Pilots read a drone's state from a lamp in its tail. This part lets the light out, colours it green and keeps water out.

Datum: middle of the window's foot, on the wall's outer face.

- Window: 14 mm wide at the foot, 24 mm wide at its open top, 19 mm up. The wall is 3.1 mm thick.
- Round the foot and sides, outside the wall's face, runs a rebate 1.2 mm wide and 1.5 mm deep.
- A foam seal passes straight over the top, so nothing may stand above 19 mm.
- The lamp, 22 mm wide, stands about 9 mm behind the wall.
- Rain, sun, knocks in transport, −10 to 40 °C.
- 3,000 a year.

Knocks rule out a brittle clear plastic, so the lens is moulded in green polycarbonate, of a UV-stabilised grade, as sun makes the plain one brittle; the colour is then in the material and can't wear off.

A plug fills the window with 0.15 mm of play all round. A flange 1.2 mm thick, reaching 1 mm beyond the window's edge, lies in the rebate. It sets the depth, gives the glue a land outside the joint, and stays 0.3 mm below the rebate's edge, where knocks don't reach it.

The top is cut off 0.15 mm below the wall's rim, so the lens can't hold the foam seal up. But the foam's outer edge lies up to 0.8 mm behind the flange's land, so at both top corners the 0.15 mm gap beside the plug is open to the rain. Glue on the land alone doesn't shut it, so it is spread over the plug's foot and sides too and fills the gap. It is an elastic paste of silane-modified polymer, of a grade that its maker clears for polycarbonate, as some glues craze it. At both top corners it has to show right up to the rim; what stands above is wiped off, so that it can't hold the foam up.

Solid, it would be 4.3 mm thick and prone to sink marks. A pocket 2.4 mm deep from behind leaves a face of 1.9 mm and sides of about the same, which cool evenly and pass more light.

With straight foot, sides and top, the lens would scrape along the mould as it leaves it. So plug and flange narrow by 1° each way from the flange's back, where the mould parts. That takes 0.05 mm off each side at the plug's inner end, where the play is 0.2 mm.

CAD program (build123d, mm):

```python
"""Lens. Origin 28.5 mm below the brief's datum; z points up, y out of the wall."""

import math
from build123d import *

UP = (Align.CENTER, Align.CENTER, Align.MIN)
CUT = Mode.SUBTRACT
DRAFT, LEAST_DRAFT = 1, 0.6  # degrees: the first is the lens's draft and the slope of the wall round the window, the second shapes nothing here
SLOPE, LEAST_SLOPE = (math.tan(math.radians(angle)) for angle in (DRAFT, LEAST_DRAFT))
CREASE = 26
RIM = 47.5
WALL = 3.5  # thickness at the crease, a bend in the wall 2.5 mm below the window's foot
RIM_IN = (RIM - CREASE) * SLOPE
LENS_TOP, LENS_FOOT, LENS_H = 24, 14, 19


def inset(points, by):
    """A counter-clockwise polygon with every side moved in."""
    moved = []
    for a, b, c in zip(points[-1:] + points[:-1], points, points[1:] + points[:1]):
        n, m = (Vector(p[1] - q[1], q[0] - p[0]).normalized() for p, q in ((a, b), (b, c)))
        corner = Vector(b) + (n + m) * by / (1 + n.dot(m))
        moved.append((corner.X, corner.Y))
    return moved


def outline(points, plane):
    with BuildSketch(plane) as sketch:
        with BuildLine():
            Polyline(*points, close=True)
        make_face()
    return sketch.sketch


def lens_notch(plane, more=0.0):
    return outline(inset([(-LENS_FOOT / 2, RIM - LENS_H), (LENS_FOOT / 2, RIM - LENS_H), (LENS_TOP / 2, RIM), (-LENS_TOP / 2, RIM)], -more), plane)


with BuildPart() as lens:  # flange and plug narrow each way from y = 0, where the mould parts
    extrude(lens_notch(Plane.XZ, 1), amount=-1.2, taper=DRAFT)
    with Locations(Pos(0, 0, RIM - 0.15) * Rot(-DRAFT, 0, 0)):  # the flange's top is drafted too
        Box(2 * LENS_TOP, 10, 3, align=UP, mode=CUT)
    extrude(lens_notch(Plane.XZ, -0.15), amount=WALL - RIM_IN, taper=DRAFT)
    extrude(lens_notch(Plane.XZ.offset(WALL - RIM_IN), -1.9), amount=-2.4, taper=3, mode=CUT)

result = lens.part
```
